Positions are along the axis from the connecting rod's mid-plane.

- Carries the motor's rotor, the crank eccentric and the fan of a diaphragm pump.
- Main bearing 6302 (bore 15 mm): 11 to 24 mm behind. Rear bearing 6201 (bore 12 mm): 106.5 to 116.5 mm behind, pushed forward by a 50 N wave washer.
- Rotor core, bore 17 mm: 37 to 87 mm behind, fitted from the rear.
- Eccentric, bore 14 mm: 6 mm behind to 23 mm ahead, with an M6 set screw 15 mm ahead.
- Fan hub: 23 to 35 mm ahead, kept on by a DIN 6799 clip, size 10. The fan must not slip round.
- Room: 118 mm behind to 43.5 mm ahead.
- Load: the rod pushes with up to 1,910 N at the mid-plane. Torque is 4.8 N·m at most.
- Bearings must last 5,000 hours.
- 10,000 a year.

The crank overhangs, so the shaft is sized at the main bearing. There 1,910 N × 17.5 mm gives 33 N·m, or 101 MPa in the 15 mm section. That is modest for C45.

The shaft is turned from bar and stepped down both ways from a 20 mm collar. The collar locates the rotor on one side and the main bearing on the other, and passes the wave washer's push to that bearing. The bearing, rotor and eccentric seats are ground in one holding, so they run true to each other. The bearing seats are 0.005 mm over nominal, and the rotor seat, at 17.04 mm, is 0.04 mm tight.

The nose is 13.98 mm, so the eccentric slides on up to a chamfered shoulder. One flat, 6 mm from the axis and running from 9 mm ahead to the tip, takes the set screw and also turns the fan. The clip groove is cut to 10 mm outside the eccentric, where the rod's load does not reach.

The model, in CadQuery:

```python
"""Shaft."""

import cadquery as cq

SHAFT_LEAD = 0.5
STATOR_X = -37
STACK = 50
MAIN_BEARING = (15, 42, 13, 23.6)
REAR_BEARING = (12, 32, 10, 18.4)
MAIN_X = -24
REAR_X = -116.5
NOSE_D, NOSE_X, COLLAR_D, ROTOR_BORE, FLAT, FLAT_X = 14, 40, 20, 17, 6, 9
EYE_W = 12
FAN_X = 29
FAN_H = 12
CLIP_X, CLIP_GROOVE = FAN_X + FAN_H / 2 + 0.4, (10, 1.25)  # DIN 6799

REAR_HUB = REAR_X + REAR_BEARING[2]
SHOULDER_X = SHAFT_LEAD - EYE_W / 2
JOURNALS = [(REAR_BEARING[0] + 0.005, REAR_X - SHAFT_LEAD, REAR_HUB), (ROTOR_BORE - 2, REAR_HUB, STATOR_X - STACK), (ROTOR_BORE + 0.04, STATOR_X - STACK, STATOR_X),
            (COLLAR_D, STATOR_X, MAIN_X), (MAIN_BEARING[0] + 0.005, MAIN_X, SHOULDER_X), (NOSE_D - 0.02, SHOULDER_X, NOSE_X)]
SEAT_MOUTHS = {0: "<Z", 2: "<Z", 4: ">Z", 5: ">Z"}  # each seat, and where its part comes on


def ring(bore, outside, high, z):
    return cq.Workplane("XY", origin=(0, 0, z)).circle(outside / 2).circle(bore / 2).extrude(high)


shaft = cq.Workplane("XY")
for k, (d, start, end) in enumerate(JOURNALS):
    journal = cq.Workplane("XY", origin=(0, 0, start)).circle(d / 2).extrude(end - start)
    if k in SEAT_MOUTHS:
        journal = journal.faces(SEAT_MOUTHS[k]).edges().chamfer(SHAFT_LEAD)
    shaft = shaft.union(journal)

# flat for the set screw and the fan
shaft = shaft.cut(
    cq.Workplane("XY", origin=(0, FLAT, FLAT_X)).box(NOSE_D, NOSE_D, NOSE_X, centered=(True, False, False))
)
shaft = shaft.cut(ring(CLIP_GROOVE[0], 2 * NOSE_D, CLIP_GROOVE[1], CLIP_X))

result = shaft
```
